Close the top of a 3 lb combat robot, two a year, over its battery and a 2.4 GHz aerial that must keep its signal; opponents' weapons will strike this part, and every gram counts. Measured on its underside from a point above the weapon's axis (x rearward, y right), it rests on walls that reach y = ±92.5 mm and x = 166 mm, and shields side covers that reach y = ±100 mm. It steadies two plate tabs, 15 × 6.35 mm and 6.35 mm high, at x = 31.25, y = ±86.7, and a 2 mm wall with a 2.5 mm tenon at x = 41.2 to 43.2, y = −72 to 46. M4 screws enter threads below at (135.5, ±85), (159, ±50) and, movable by ±1.5 mm in x under 11.1 mm washers, at (51.5, 3) and (92.5, 3). The weapon turns 25 mm below with a 38.1 mm radius from y = −65 to 48.5, tapering to 25 mm at y = −81 and 64. The battery, 24 × 61 mm in x and y, is centred at (76.5, −41), 11.5 mm below. A hit in this class reaches about 5.4 kN.

Radio must pass and mass must stay low, so I print it in PA12. The tabs set the thickness at 6.35 mm, which leaves them flush. A solid plate would weigh about 160 g, so the inside becomes triangular cells with 0.8 mm ribs between a 0.9 mm top skin and a 0.8 mm lower one. That is about a third of the solid mass where the cells run. Each closed cell has a 7.5 mm hole below to let the powder out; cells cut short at the edges are left open.

The plate stays solid round the tabs, the wall's groove and all six screws, where load enters. Tab slots and groove have 0.2 mm of play a side and a 0.5 mm lead-in, so the lid drops on by hand. The two movable screws get slots. In front the edge is cut back to x = 38 mm between two ears. At the ends of the toothed length it still clears the weapon by about 3 mm.

Cells over the battery wouldn't keep a weapon from it. A tooth of 6.7 × 9.5 mm has a 32.4 mm outline, so at PA12's shear strength of about 30 MPa it punches both skins, 1.7 mm in all, at about 1.7 kN, under a third of a 5.4 kN hit. So I leave the lid solid over the battery and at least 2.5 mm beyond it. The full 6.35 mm takes about 6.2 kN before it is punched, a seventh more than the hit; it lets radio pass, gives a weapon no edge to catch and adds about 14 g. Weigh the robot with this lid on: whatever exceeds 3 lb must come off elsewhere, not off the solid part.

That sum leaves out bending. No wall holds the lid up over the battery, so a hit may still break it and drive the pieces down onto the battery. Before the first fight, press a spare lid, held as on the robot but with no battery below, to 5.4 kN through such a tooth. If the lid breaks or sinks by 11.5 mm, the solid part must be thicker and reach the walls, and the robot doesn't fight until that passes.

The model, in CadQuery:

```python
"""Lid. A sandwich of two skins on triangular cells, solid over the battery; the cut cells at its edges are open below."""

import math
import cadquery as cq

PLATE_T = 6.35
FRONT_X, REAR_X, SIDE_Y, CORNER = 38, 166, 92.5, 7
EAR_X, EAR_END_X, EAR_ROOT_X, EAR_Y = 13.5, 43.5, 54.5, 100
CUT_RIGHT, CUT_LEFT = (44, 70), (-61, -86.5)  # y of the cut-back at its root and at the ear
EDGE_R = 1.5
PLAY = 0.2
LEAD_IN = 0.5
BAY_X = 44.6
LID_SCREWS = [(135.5, 85), (159, 50)]  # and their mirror images
BOSS_D = 9.5
CELL_PITCH, CELL_ANGLE = 13.2, -15  # the lid's triangular cells
CELL_RIB, LID_SKIN, UNDER_SKIN, LID_RIM = 0.8, 0.9, 0.8, 1.6
ESCAPE_D = 7.5  # under each closed cell, to let the powder out
BATTERY_XY, SOLID_FIELD = (76.5, -41), (42, 79)  # cells centred in this field over the battery are left solid
WALL_X = 41.2
WALL_T = 2
TENON_Y = (-72, 46)
TENON_H = 2.5
UP_Y = 83.5
UP_T = 6.35
TAB_X, TAB_L = 31.25, 15
TAB_RIM = 4  # the lid is solid this far inboard of a tab
TABS, TAB_SLOT = [(TAB_X, k * (UP_Y + UP_T / 2)) for k in (-1, 1)], (TAB_L + 2 * PLAY, UP_T + 2 * PLAY, PLAY)
BELT_PITCH = 3
BELT_TEETH = 84
PULLEY_TEETH = 36
MOTOR_X = (BELT_TEETH - PULLEY_TEETH) * BELT_PITCH / 2
MOUNT_Y, MOUNT_SPAN = 3, 41
TENSION_TRAVEL = 1.5
MOUNT_SCREWS = [(MOTOR_X + k * MOUNT_SPAN / 2, MOUNT_Y) for k in (-1, 1)]
WASHER_D = 11.1
WHEEL_X = 112.5
CLEAR = {2.5: 2.9, 3: 3.4, 4: 4.5, 5: 5.5}


def span(x0, x1, y0, y1):
    """A rectangle between its limits, ready to extrude."""
    return cq.Workplane("XY").center((x0 + x1) / 2, (y0 + y1) / 2).rect(abs(x1 - x0), abs(y1 - y0))


def slot_mouth(length, width, corner_r, lead_in):
    """The chamfer at which a tab or the wall's tenon enters the lid, upward from z = 0."""
    outer, inner = [
        cq.Sketch().rect(length + 2 * flare, width + 2 * flare).vertices().fillet(corner_r + flare)
        for flare in (lead_in, 0)
    ]
    return cq.Workplane("XY").placeSketch(outer, inner.moved(cq.Location(cq.Vector(0, 0, lead_in)))).loft()


def plate_outline():
    """The lid's outline."""
    right = [(EAR_X, EAR_Y - CORNER), (EAR_X + CORNER, EAR_Y), (EAR_END_X, EAR_Y), (EAR_ROOT_X, SIDE_Y),
             (REAR_X - CORNER, SIDE_Y), (REAR_X, SIDE_Y - CORNER)]
    points = [(FRONT_X, CUT_LEFT[0]), (EAR_X, CUT_LEFT[1]), *[(x, -y) for x, y in right], *right[::-1],
              (EAR_X, CUT_RIGHT[1]), (FRONT_X, CUT_RIGHT[0])]
    return cq.Workplane("XY").polyline(points).close()


def mount_slots(width):
    """Slots for the two movable screws, ready to extrude."""
    return cq.Workplane("XY").pushPoints(MOUNT_SCREWS).slot2D(2 * TENSION_TRAVEL + width, width)


def wall_groove():
    """The groove for the wall's tenon."""
    return span(WALL_X - PLAY, WALL_X + WALL_T + PLAY, TENON_Y[0] - PLAY, TENON_Y[1] + PLAY)


def lid_screws():
    return [(x, k * y) for x, y in LID_SCREWS for k in (-1, 1)]


def over_battery(point):
    """Whether a cell centred here is left solid, to keep weapons from the battery."""
    return abs(point.x - BATTERY_XY[0]) < SOLID_FIELD[0] / 2 and abs(point.y - BATTERY_XY[1]) < SOLID_FIELD[1] / 2


def lid_cells():
    """The triangular cells, clear of the lid's rim, groove, tabs, screws and the solid part over the battery."""
    edge = 2 * CELL_PITCH / math.sqrt(3)
    cell_r = 2 * (CELL_PITCH / 3 - CELL_RIB / 2)
    field = (
        plate_outline().offset2D(-LID_RIM, "intersection").extrude(PLATE_T)
        .cut(span(FRONT_X, BAY_X, TENON_Y[0] - LID_RIM, TENON_Y[1] + LID_RIM).extrude(PLATE_T))
        .cut(cq.Workplane("XY").pushPoints(lid_screws()).circle(BOSS_D / 2).extrude(PLATE_T))
        .cut(mount_slots(WASHER_D + 1).extrude(PLATE_T))
    )
    for _, y in TABS:
        field = field.cut(
            span(EAR_X, BAY_X, math.copysign(UP_Y - TAB_RIM, y), math.copysign(EAR_Y, y)).extrude(PLATE_T)
        )
    # local x points to the apex of the triangles
    centres = [((j + 1 / 3) * CELL_PITCH, -(i + j % 2 / 2 + 1 / 2) * edge) for i in range(-8, 8) for j in range(-9, 9)]
    cells = []
    for turn in (0, 180):
        triangles = (
            cq.Workplane("XY", origin=(WHEEL_X, 3, 0))
            .transformed(rotate=(0, 0, CELL_ANGLE + turn + 90))
            .pushPoints(centres)
            .polygon(3, 2 * cell_r)
            .extrude(PLATE_T)
        )
        cells += field.intersect(triangles).faces("<Z").vals()
    return [f for f in cells if f.Area() > 20 and not over_battery(f.Center())]


def pockets(faces, z, height):
    """The cells as solids, upward from z."""
    return cq.Compound.makeCompound(
        [cq.Solid.extrudeLinear(f, cq.Vector(0, 0, height)).translate(cq.Vector(0, 0, z)) for f in faces]
    )


cells = lid_cells()
whole_area = max(f.Area() for f in cells)
closed = [f for f in cells if f.Area() > 0.8 * whole_area]
cut_cells = [f for f in cells if f.Area() <= 0.8 * whole_area]

lid = plate_outline().extrude(PLATE_T).faces(">Z").edges().fillet(EDGE_R)

# Slots through the lid for the two plate tabs and the two movable screws
tab_slot = cq.Workplane("XY").rect(*TAB_SLOT[:2]).extrude(PLATE_T).edges("|Z").fillet(TAB_SLOT[2])
tab_mouth = slot_mouth(*TAB_SLOT, LEAD_IN)
for x, y in TABS:
    lid = lid.cut(tab_slot.translate((x, y, 0))).cut(tab_mouth.translate((x, y, 0)))
lid = lid.cut(mount_slots(CLEAR[4]).extrude(PLATE_T))

lid = lid.cut(wall_groove().extrude(TENON_H + PLAY))
lid = lid.cut(
    slot_mouth(WALL_T + 2 * PLAY, TENON_Y[1] - TENON_Y[0] + 2 * PLAY, PLAY, LEAD_IN)
    .translate((WALL_X + WALL_T / 2, sum(TENON_Y) / 2, 0))
)
lid = lid.cut(cq.Workplane("XY").pushPoints(lid_screws()).circle(CLEAR[4] / 2).extrude(PLATE_T))

lid = lid.cut(pockets(closed, UNDER_SKIN, PLATE_T - LID_SKIN - UNDER_SKIN))
lid = lid.cut(pockets(cut_cells, 0, PLATE_T - LID_SKIN))
lid = lid.cut(
    cq.Workplane("XY")
    .pushPoints([(f.Center().x, f.Center().y) for f in closed])
    .circle(ESCAPE_D / 2)
    .extrude(UNDER_SKIN)
)

result = lid
```
